In a robot's elbow a hollow motor drives a strain wave reducer, and cables pass through a fixed 21 mm tube in the middle. This shaft joins rotor and reducer. Positions run from the motor's mounting face, plus toward the reducer.
- Bearings 30 × 42 × 7: −9 to −2 and −48.8 to −41.8. A spring pushes the rear one forward with 230 N.
- Rotor: bore 32, bonded, −35 to −17.
- Wave generator: bore 28, +28 to +39, 3 mm key 8 long, then a DIN 471 circlip 28 × 1.5; within 0.03 mm of the axis.
- Seal lips: 30 mm at +3, 28 mm at +43.5.
- Encoder ring: bore 27, −60.5 to −55.5; its position sets a 0.5 mm reading gap.
- 1.2 N m peak, 6,120 rpm, in grease.
- 800 a year.

The cable tube sets the inside: a 23 mm bore leaves 1 mm of air round it. Everything else is stacked outside in steps, so bearings, rotor, generator and encoder ring stop on shoulders. A 34 mm collar stands between rotor and front bearing, and the spring's push passes through it. The last step, at −55.5, sets the encoder's gap.

Walls get thin: 2.5 mm at the generator, 1.8 in its circlip groove and 1.2 under the keyway. The torque is small, though. Under the keyway 1.2 N m gives about 1 MPa.

Seal lips would wear a soft shaft, so I use 42CrMo4, turned, with the keyway milled, then induction hardened under the two lips only, and ground. At the keyway the heat would harden the 1.2 mm wall right through, and it could crack. Grinding journals and generator seat in one holding keeps them within 0.01 mm of each other. Between front journal and generator the diameter drops to 29.8 mm, so the bearing slides freely until it reaches the journal.

The front end has to enter its seal: a 0.5 mm chamfer would leave it 27 mm across, which can fold the 28 mm lip. So it has a 30° lead-in down to 25.5 mm, 2.3 mm long with its rounded edge, which is polished after grinding; that ends 1.7 mm short of the lip's track. The wall at its tip is only 1.25 mm, so the hardening stops short of the lead-in. The 30 mm seal goes on over a thin sleeve, because the square corner at +28 would cut its lip, and the generator needs that corner as its stop.

CAD program (CadQuery, mm):

```python
"""Elbow rotor shaft."""

import math
import cadquery as cq

SLIP = 0.04
BOND = 0.06
CLOSE = 0.01
LEAD_IN = 0.5
ELBOW = {"stack": 18, "length": 29}
DECK = 12
GENERATOR_BORE, GENERATOR_WIDTH, GENERATOR_SET = 28, 11, 2
KEY_WIDTH, KEY_LENGTH, KEY_SUNK = 3, 8, 1.3
SHAFT_BORE, JOURNAL, ROTOR_SEAT, SHAFT_COLLAR = 23, 30, 32, 34
JOURNAL_SEAT, JOURNAL_END, GENERATOR_SEAT = JOURNAL + 0.01, 8, GENERATOR_BORE - CLOSE
CIRCLIP_GROOVE, CIRCLIP_THICK = 26.6, 1.5  # DIN 471
LIP_ENTRY_D, LIP_ENTRY_ANGLE, LIP_ENTRY_EDGE = 25.5, 30, 0.5  # lead-in for the 28 mm seal lip; its rounded edge is polished after grinding
FRONT_BEARING_Z = -9
SEAL_WIDTH = 5
STATOR_Z = -17
HOUSING_TAIL = 8
CAP_THICK = 9
REAR_SHOULDER = 1.2
HEAD_THICK = 3
ENCODER_BORE = 27
ENCODER_RING = 5
ENCODER_GAP = 0.5


def housing_end(joint):
    return STATOR_Z - joint["stack"] - HOUSING_TAIL


def reducer_end(joint):
    return DECK + joint["length"]


def chamfered(corners):
    """The corners (r, z) of a half section; a third number chamfers that corner."""
    points = []
    for k, (r, z, *size) in enumerate(corners):
        for other in (corners[k - 1], corners[(k + 1) % len(corners)]) if size else ():
            part = size[0] / math.dist((r, z), other[:2])
            points.append((r + (other[0] - r) * part, z + (other[1] - z) * part))
        points += [] if size else [(r, z)]
    return points


def generator_z(joint):
    return reducer_end(joint) - GENERATOR_SET - GENERATOR_WIDTH


def shaft_front(joint):
    return reducer_end(joint) + SEAL_WIDTH + 1.5


def lip_entry_z(joint, stock=0):
    hub, tip = GENERATOR_SEAT / 2 + stock, LIP_ENTRY_D / 2
    return shaft_front(joint) - (hub - tip) / math.tan(math.radians(LIP_ENTRY_ANGLE))


def shaft_section(joint, stock=0):
    """stock is left on what is ground."""
    end, front, seat = housing_end(joint), shaft_front(joint), generator_z(joint)
    step, clip, encoder = end - CAP_THICK - HEAD_THICK - ENCODER_GAP, seat + GENERATOR_WIDTH, (ENCODER_BORE - SLIP) / 2
    journal, relief, rotor, hub = JOURNAL_SEAT / 2 + stock, JOURNAL / 2 - 0.1, (ROTOR_SEAT - BOND) / 2 + stock, GENERATOR_SEAT / 2 + stock
    return [(SHAFT_BORE / 2, step - ENCODER_RING, 0.3), (encoder, step - ENCODER_RING, LEAD_IN), (encoder, step), (journal, step, LEAD_IN + stock), (journal, end + REAR_SHOULDER),
            (rotor, end + REAR_SHOULDER, 0.3), (rotor, STATOR_Z), (SHAFT_COLLAR / 2, STATOR_Z),
            (SHAFT_COLLAR / 2, FRONT_BEARING_Z), (journal, FRONT_BEARING_Z), (journal, JOURNAL_END - 1), (relief, JOURNAL_END), (relief, seat), (hub, seat),
            (hub, clip), (CIRCLIP_GROOVE / 2, clip), (CIRCLIP_GROOVE / 2, clip + CIRCLIP_THICK + 0.1), (hub, clip + CIRCLIP_THICK + 0.1), (hub, lip_entry_z(joint, stock)), (LIP_ENTRY_D / 2, front),
            (SHAFT_BORE / 2, front, 0.3)]


joint = ELBOW

shaft = (
    cq.Workplane("XZ")
    .polyline(chamfered(shaft_section(joint)))
    .close()
    .revolve(360, (0, 0, 0), (0, 1, 0))
    .edges(cq.selectors.NearestToPointSelector((0, 0, lip_entry_z(joint))))
    .fillet(LIP_ENTRY_EDGE)
)

keyway = (
    cq.Workplane("YZ", origin=(GENERATOR_BORE / 2 - KEY_SUNK, 0, generator_z(joint) + GENERATOR_WIDTH / 2))
    .slot2D(KEY_LENGTH, KEY_WIDTH, 90)
    .extrude(KEY_WIDTH)
)

result = shaft.cut(keyway)
```
